Needed: the shell over a mower's flail rotor, 200 a year. It keeps in stones struck at 43 m/s and ties together the end plates, whose inner faces are 1,014 mm apart. Positions are y forward from the machine's rear face and z up from the ground.

The rotor's axis is at (1415, 190) and can be shifted 28 mm rearward or 20 mm forward; the flail tips run at 155 mm radius. Two lifting arms reach the shell from a pivot at (1020, 355) and carry the whole head, about 108 kg. Inside the shell, in line with each arm, a 6 mm rib is welded along the sheet from the rear wall to the front. A row of hinged flaps hangs across the front from a rod at (1668, 240), with 9 mm of hinge around it, and must be roofed. Grass has to leave at the back near the ground.

A rolled shell would follow the flails closely, but five straight folds in one sheet need only a press brake, which suits 200 a year. I use 3 mm S235, 1,014 mm wide, so that it fits between the end plates. It weighs about 20 kg.

The rear wall stands at y 1165 and ends 76 mm above the ground. From z 255 the sheet leans forward at 45 degrees to a flat top at z 415. This sloping face, 226 mm long, gives the two arms a long line of weld, so the head's weight is spread along the sheet and the ribs behind it, and not on one edge. The ribs are needed: the arms pull square to the sheet, and 3 mm alone would bend under them.

In front it falls in two steps to (1621, 261). With the rotor fully forward, this is the tightest place, and the tips still clear the sheet by about 39 mm. The last fold runs nearly level to y 1682 and roofs the flaps' hinge.

CAD program (build123d, mm):

```python
"""Hood."""

from math import radians, sin, tan
from build123d import *

HOOD_HALF = 507
HOOD_T = 3
HOOD = [(1165, 76), (1165, 255), (1325, 415), (1460, 415), (1566, 359), (1621, 261), (1682, 258)]  # the last fold roofs the flaps' hinge


def outline(points, plane=Plane.XY):
    """A face through corners (u, v) or (u, v, radius)."""
    corners, turns, edges = [Vector(*p[:2]) for p in points], [], []
    for k, (here, p) in enumerate(zip(corners, points)):
        back, on = ((corners[j % len(points)] - here).normalized() for j in (k - 1, k + 1))
        r, half = p[2] if len(p) > 2 else 0, radians(back.get_angle(on)) / 2
        turns.append([here + way * (r / tan(half)) for way in (back, on)] + [here + (back + on).normalized() * (r / sin(half) - r)] if r else [here] * 3)
    for (a, b, middle), following in zip(turns, turns[1:] + turns[:1]):
        if (a - b).length > 1e-6:
            edges.append(Edge.make_three_point_arc(a, middle, b))
        if (b - following[0]).length > 1e-6:
            edges.append(Edge.make_line(b, following[0]))
    face = Face(Wire(edges))
    return plane * (face if face.normal_at().Z > 0 else -face)


def folded(points, t, plane=Plane.XY, r=None):
    """The section of a bent sheet: one face runs through points, the metal lies to its left, r is the inside radius."""
    r = r or (t if t < 6 else t + 2)
    ways = [(Vector(*b) - Vector(*a)).normalized() for a, b in zip(points, points[1:])]
    near, far = [], []
    for p, a, b in zip(points, ways[:1] + ways, ways + ways[-1:]):
        turn, mitre = a.cross(b).Z, (a + b) * (t / (1 + a.dot(b)))
        radii = (0, 0) if abs(turn) < 1e-9 else (r + t, r) if turn > 0 else (r, r + t)
        near.append((*p, radii[0]))
        far.append((p[0] - mitre.Y, p[1] + mitre.X, radii[1]))
    return outline(near + far[::-1], plane)


with BuildPart() as hood:
    extrude(folded(HOOD[::-1], HOOD_T, Plane.YZ), amount=HOOD_HALF, both=True)

result = hood.part
```
